A syrup pump's barrel ends well above the bottle's floor, and this part brings the syrup up to it. It is pushed 15 mm into a socket that narrows from 13.3 to 13.0 mm, with a 13.1 mm ring near the mouth, up to a shoulder with an 11.5 mm opening. The bottle's floor lies 60 mm below that shoulder and must not block the inlet. Flow is about 8 ml/s of food syrup at up to 0.2 Pa s, under light suction; rinsing water is at 50 °C. Users with shorter bottles cut it with scissors. Yearly need: 1,000,000.

One constant section that users can cut calls for an extruded tube, and LDPE is soft enough for scissors and for pushing into a tight socket. At 13.5 mm outside it is 0.4 mm tight on the ring and 0.5 mm at the shoulder.

The 1 mm wall leaves an 11.5 mm bore, level with the shoulder's opening. At 8 ml/s of 0.2 Pa s syrup the loss over 53.5 mm is 128 × 0.2 × 0.0535 × 8e-6 / (π × 0.0115⁴), about 0.2 kPa, which is negligible.

The top is sawn square to meet the shoulder. The foot is cut at 35°, so the floor can touch only its tip. The long side measures 58.2 mm and ends about 2 mm above the floor. The price of the slant is some 10 mm of syrup left in the bottle.

The model, in FreeCAD:

```python
"""Dip tube, upright. The origin is on its axis, in the slanted cut;
the socket's shoulder is at Z = TUBE_L."""

import math

import FreeCAD as App
import Part
from FreeCAD import Vector

TUBE_D = 13.5
TUBE_WALL = 1
TUBE_SHOWS = 38.5
TUBE_SLANT = 35
TUBE_IN = 15
TUBE_L = TUBE_SHOWS + TUBE_IN

slant_rise = TUBE_D * math.tan(math.radians(TUBE_SLANT))

# everything below the slanted end
below = Part.Face(Part.makePolygon([
    Vector(-TUBE_D, -TUBE_D, -slant_rise),
    Vector(TUBE_D, -TUBE_D, slant_rise),
    Vector(TUBE_D, -TUBE_D, -2 * TUBE_D),
    Vector(-TUBE_D, -TUBE_D, -2 * TUBE_D),
    Vector(-TUBE_D, -TUBE_D, -slant_rise),
])).extrude(Vector(0, 2 * TUBE_D, 0))

base = Vector(0, 0, -TUBE_D)
outer = Part.makeCylinder(TUBE_D / 2, TUBE_L + TUBE_D, base)
bore = Part.makeCylinder(TUBE_D / 2 - TUBE_WALL, TUBE_L + TUBE_D, base)
tube = outer.cut(bore).cut(below)

result = tube
Part.show(result)
```
